One wrist axis of a robot is driven by a 9 mm HTD 5M belt onto a hollow 17 mm shaft, and this design needs 500 of the driven pulleys a year, with 24 teeth each. From the shaft's rear end, the belt's middle is at 14 mm, and a bearing's inner ring begins at 21.5 mm; the pulley locates that ring but must stay within 20.4 mm across there, and another pulley turns separately from the same plane. The shaft has a 2 x 2 x 10 mm key, sunk 1.2 mm, from 1.5 to 11.5 mm. The belt slips on from the rear after assembly, and the motor's pulley guides only its rear edge. Peak torque is 1.2 N m, both ways, at up to 4,500 rpm.

Since the belt arrives from the rear, the pulley is open there and has its only flange in front. The belt's back runs at 40.4 mm diameter, so a flange of 42 mm covers it. The teeth are 11 mm long for a 9 mm belt, which leaves room to wander.

7075 aluminium is light at 4,500 rpm and hard enough for the teeth. The body is turned, the keyway broached and the grooves milled. The rear hub is 30 mm across, below the groove bottoms at 32.7 mm, so the cutter runs out over it and the belt passes it too. At the front a flange in one with the body would stop the cutter: a form cutter, 3.3 mm wide at the groove's mouth, would leave the last 1.6 mm of each groove too narrow, and the belt comes within 1 mm of the flange even when it runs true. So the flange is a separate steel ring, 30 mm bore, 42 mm outside and 1 mm thick. Once the grooves are milled right through, it is pressed onto a 30 mm seat turned in front of the teeth. The belt pushes the ring off its seat, not onto it, so the seat stands 0.4 mm proud of the ring, and its rim is staked over it. The ring is a piece of its own, and the model shows the body before it goes on.

An M4 set screw in the hub presses on the key and holds the pulley along the shaft. In front of the seat a 20.4 mm boss, 0.6 mm long, touches only the bearing's inner ring. It keeps the seat's rim 0.6 mm and the flange 1 mm off the neighbouring pulley.

The model, in CadQuery:

```python
"""Shaft pulley, without its flange ring."""

import math
import cadquery as cq

SMALL_KEY = (2, 10, 1.2)  # w, length, sunk: DIN 6885 A
BELT_PITCH = 5
BELT_LAND = 0.57
# height, r, edge_r: HTD 5M, to JB/T 7512: a round, two flared flanks, and a radius where they meet the land
GROOVE = (2.16, 1.56, 0.48)
FLARE = 7
A5_BELT = (20, 24, 54)
A4_BELT_X = 115
A5_BELT_X = 102
PULLEY_RIM = 1
OUTER_SHAFT_D = 17
TUBE_PULLEY_X = 88


def polar(r, angle):
    return r * math.cos(math.radians(angle)), r * math.sin(math.radians(angle))


def pitch_r(teeth):
    return teeth * BELT_PITCH / (2 * math.pi)


def keyway_top(d, key):
    w, _, sunk = key
    return d / 2 - sunk + w + 0.2


def pulley_d(teeth):
    return round(2 * (pitch_r(teeth) - BELT_LAND), 2)


def toothed(teeth, z, length):
    """The first groove lies on X."""
    height, r, edge_r = GROOVE
    rim, (x, y) = pulley_d(teeth) / 2, polar(r, 90 + FLARE)
    x += r - height
    mouth = y - x * math.tan(math.radians(FLARE))
    groove = (
        cq.Workplane("XY")
        .moveTo(x, y)
        .threePointArc((-height, 0), (x, -y))
        .lineTo(0, -mouth)
        .lineTo(1, 0)
        .lineTo(0, mouth)
        .close()
        .extrude(length)
    )
    gaps = (
        cq.Workplane("XY", origin=(0, 0, z))
        .polarArray(rim, 0, 360, teeth)
        .eachpoint(lambda loc: groove.val().moved(loc), useLocalCoordinates=True)
    )
    return (
        cq.Workplane("XY", origin=(0, 0, z))
        .circle(rim)
        .extrude(length)
        .cut(gaps)
        .edges("|Z")
        .filter(lambda e: math.hypot(e.Center().x, e.Center().y) > rim - 0.01)
        .fillet(edge_r)
    )


def grooves(teeth, z, length):
    """The HTD 5M grooves of a pulley, as a body to cut away."""
    blank = cq.Workplane("XY", origin=(0, 0, z)).circle(pulley_d(teeth) / 2 + 1).extrude(length)
    return blank.cut(toothed(teeth, z, length))


TOOTH_LENGTH = 11
A4_PULLEY_X = A4_BELT_X - TOOTH_LENGTH / 2
TUBE_PULLEY_TEETH_Z, TUBE_PULLEY_LENGTH = A5_BELT_X - TOOTH_LENGTH / 2 - TUBE_PULLEY_X, A4_PULLEY_X - TUBE_PULLEY_X
TUBE_PULLEY_FLANGE_Z = TUBE_PULLEY_TEETH_Z + TOOTH_LENGTH
# The flange is a separate steel ring, 42 across and PULLEY_RIM thick, pressed on once the grooves are milled; its seat stands STAKED proud, and is staked over it
FLANGE_SEAT_D, STAKED = 30, 0.4
SEAT_END_Z = TUBE_PULLEY_FLANGE_Z + PULLEY_RIM + STAKED
HUB_R, RIM_R, SEAT_R, NOSE_R = 30 / 2, pulley_d(A5_BELT[1]) / 2, FLANGE_SEAT_D / 2, 20.4 / 2
BORE_R = (OUTER_SHAFT_D + 0.02) / 2
EDGE, NOSE_EDGE = 0.3, 0.15

pulley = (
    cq.Workplane("XZ")
    .polyline([
        (BORE_R + EDGE, 0),
        (HUB_R - EDGE, 0),
        (HUB_R, EDGE),
        (HUB_R, TUBE_PULLEY_TEETH_Z),
        (RIM_R - EDGE, TUBE_PULLEY_TEETH_Z),
        (RIM_R, TUBE_PULLEY_TEETH_Z + EDGE),
        (RIM_R, TUBE_PULLEY_FLANGE_Z - EDGE),
        (RIM_R - EDGE, TUBE_PULLEY_FLANGE_Z),
        (SEAT_R, TUBE_PULLEY_FLANGE_Z),
        (SEAT_R, SEAT_END_Z - EDGE),
        (SEAT_R - EDGE, SEAT_END_Z),
        (NOSE_R, SEAT_END_Z),
        (NOSE_R, TUBE_PULLEY_LENGTH - NOSE_EDGE),
        (NOSE_R - NOSE_EDGE, TUBE_PULLEY_LENGTH),
        (BORE_R + EDGE, TUBE_PULLEY_LENGTH),
        (BORE_R, TUBE_PULLEY_LENGTH - EDGE),
        (BORE_R, EDGE),
    ])
    .close()
    .revolve(360, (0, 0), (0, 1))
)
pulley = pulley.cut(grooves(A5_BELT[1], TUBE_PULLEY_TEETH_Z, TOOTH_LENGTH))

keyway = cq.Workplane("XY").box(keyway_top(OUTER_SHAFT_D, SMALL_KEY), SMALL_KEY[0], 100, centered=(False, True, True))
set_screw_hole = cq.Workplane("YZ", origin=(HUB_R, 0, 4)).circle(4 / 2).extrude(-(HUB_R - OUTER_SHAFT_D / 2 + 1))

result = pulley.cut(keyway).cut(set_screw_hole)
```
